Seals the battery lid of a bait boat against rain and waves. x from the centreline, y forward from the transom, in mm.

- Seat: flat-topped plastic coaming, 182 wide, y 226 to 480; corners R24 aft, sides straight to y 322, then arcs of R221 into a nose of R56. Its side slopes outward by 20° from upright, so the R4 rounding of its outer edge takes 2.8 of the top.
- Opening inside it: 148 wide, y 243 to 463.
- Screws, each in an 8 mm spacer: (0, 236), (±77, 240), (±81, 314), (±70, 389), (±29, 460).
- The spacers stop the lid 2.7 above the seat.
- The thin lid may bow up by a few tenths between screws.
- Closed by thumb and finger, so keep the force low.
- 150 a year.

The lid always stops 2.7 mm above its seat, so the free thickness sets the squeeze. I take 4 mm closed-cell foam: it is pressed by 1.3 mm, a third, and still by about a quarter where the lid bows 0.3 mm. Solid rubber would need far more force for that much travel.

The ring is 14 mm wide. Inside it follows the opening; outside it stays 3 mm within the coaming's edge, to lie on the flat and not on the rounding. Nine 8 mm holes take the spacers and leave 3 mm of foam on either side, so the seal runs unbroken outside every screw, and also inside it, where it stops water that creeps down the screw through the lid.

At about 40 kPa on some 9,100 mm² the foam pushes back with 365 N, or 41 N a screw, easy for fingers.

A flat ring with plain holes is cut from sheet without a tool of its own. It is glued to the seat and can be peeled off when worn.

CAD program (OpenSCAD, mm):

```openscad
// Hatch gasket.

$fn = 96;
eps = 0.01;

ENTRY = 38;  // half angle of the bow in plan
COAMING = [91, 226, 480, 24, 56];  // half beam, stern y, bow y, corner radius, nose radius
HATCH_RIM = 17;
HATCH_SCREWS = [
    [0, 236],
    for (p = [[77, 240], [81, 314], [70, 389], [29, 460]], side = [-1, 1]) [side * p[0], p[1]]
];
GASKET_T = 4;
SPACER_D = 8;

function polar(radius, degrees) = radius * [cos(degrees), sin(degrees)];

// Points one degree apart, both ends included
function arc(centre, radius, from, to) = [for (a = [from:to]) centre + polar(radius, a)];

// A boat-shaped outline: square stern, straight sides, two long arcs and a round nose.
module plan(size, inset = 0) {
    half = size[0] - inset;
    stern = size[1] + inset;
    bow = size[2] - inset;
    corner = size[3] - inset;
    nose = size[4] - inset;
    sweep_r = (half - nose * cos(ENTRY)) / (1 - cos(ENTRY));
    waist = bow - nose - (sweep_r - nose) * sin(ENTRY);

    polygon(concat(
        arc([half - corner, stern + corner], corner, 270, 360),
        arc([half - sweep_r, waist], sweep_r, 0, ENTRY),
        arc([0, bow - nose], nose, ENTRY + 1, 179 - ENTRY),
        arc([sweep_r - half, waist], sweep_r, 180 - ENTRY, 180),
        arc([corner - half, stern + corner], corner, 180, 270)
    ));
}

difference() {
    linear_extrude(GASKET_T)
        plan(COAMING, 3);

    // opening
    translate([0, 0, -eps])
        linear_extrude(GASKET_T + 2 * eps)
            plan(COAMING, HATCH_RIM);

    // holes
    for (p = HATCH_SCREWS)
        translate([p[0], p[1], -eps])
            cylinder(d = SPACER_D, h = GASKET_T + 2 * eps);
}
```
